- Carries the carriage of a linear guide and lets it swivel through 90°.
- Datum: front face of the front bearing, on the swivel axis. Fixed plates lie flush with it all round.
- Two ball bearings, bore 8 mm, 5 mm wide: from 0 to 5 mm and from 13.5 to 18.5 mm behind the datum. A loose spacer parts their inner rings, which must be clamped together.
- The machine's mounting face is 24 mm behind; nothing may pass it.
- The carriage, 29 mm long, seats 8.5 mm ahead. It has four M3 threads, 3 mm deep, 10 mm apart along the rail and 15 mm across.
- A bridge over the carriage is held by four M3 screws from ahead, 11 mm apart along the rail and 27 mm across.
- Load: 60 N across the axis, 15 mm ahead of the datum.
- Quantity: 1,000 a year.

Journal and carriage seat must stay square to each other, so they are one piece: turned from 42CrMo4, with the platform's outline milled.

The 8 mm journal bends with 60 × 17.5 = 1,050 N·mm at the front bearing, which is 21 MPa. It stops 0.3 mm short of the rear bearing's face, so a washer and thin M6 nut clamp the rings and not the journal. The thread ends 0.3 mm inside the mounting face.

An 11 mm shoulder meets the front bearing and lifts the platform 5 mm clear of the fixed plates. The carriage's screws go in from below, and their 3 mm heads turn in that space with 2 mm to spare.

The platform is 18 × 33 mm and 3.5 mm thick, so a 6 mm screw enters 2.5 mm of the carriage's 3 mm thread. Four M3 threads near its ends take the bridge.

CAD program (CadQuery, mm):

```python
"""Pivot. Journal and platform for the carriage

Z = 0 is the machine's mounting face, so the brief's datum lies at Z = 24. Z points ahead, X along the rail.
"""

import cadquery as cq

LEAD = 0.3
CLEAR = {2: 2.4, 3: 3.4, 4: 4.5, 5: 5.5}  # clearance holes
BASE_T = 12
CAM_T = 12
RING_REAR = 5.5
PIVOT_BEARING = (8, 16, 5)
PIVOT_SHOULDER, PIVOT_THREAD, PIVOT_END, PIVOT_RELIEF = 11, 6, 0.3, (4.6, 2)
PLATFORM_L, PLATFORM_W, PLATFORM_T, PLATFORM_CORNER = 18, 33, 3.5, 3
RAIL_FACE = 42.5
GUIDE_H = 10
CARRIAGE_HOLES = (10, 15)
TOP_SCREWS = (11, 27)
CAM_FRONT = BASE_T + CAM_T
CARRIAGE_FACE = RAIL_FACE - GUIDE_H
PLATFORM_REAR = CARRIAGE_FACE - PLATFORM_T


def step(diameter, start, end):
    """A turned step along Z."""
    return cq.Workplane("XY", origin=(0, 0, start)).circle(diameter / 2).extrude(end - start)


journal, journal_end = PIVOT_BEARING[0], RING_REAR + LEAD
pivot = (
    cq.Workplane("XY", origin=(0, 0, PLATFORM_REAR))
    .rect(PLATFORM_L, PLATFORM_W)
    .extrude(PLATFORM_T)
    .edges("|Z")
    .fillet(PLATFORM_CORNER)
    .union(step(PIVOT_SHOULDER, CAM_FRONT, PLATFORM_REAR).faces("<Z").edges().chamfer(LEAD))
    .union(step(journal, journal_end, CAM_FRONT).faces("<Z").edges().chamfer(LEAD))
    .union(step(PIVOT_RELIEF[0], journal_end - PIVOT_RELIEF[1], journal_end))
    .union(step(PIVOT_THREAD, PIVOT_END, journal_end - PIVOT_RELIEF[1]).faces("<Z").edges().chamfer(2 * LEAD))
)
for diameter, spacing in ((CLEAR[3], CARRIAGE_HOLES), (3, TOP_SCREWS)):
    pivot = (
        pivot.faces(">Z")
        .workplane(origin=(0, 0, CARRIAGE_FACE))
        .rarray(*spacing, 2, 2)
        .hole(diameter, PLATFORM_T)
    )

result = pivot
```
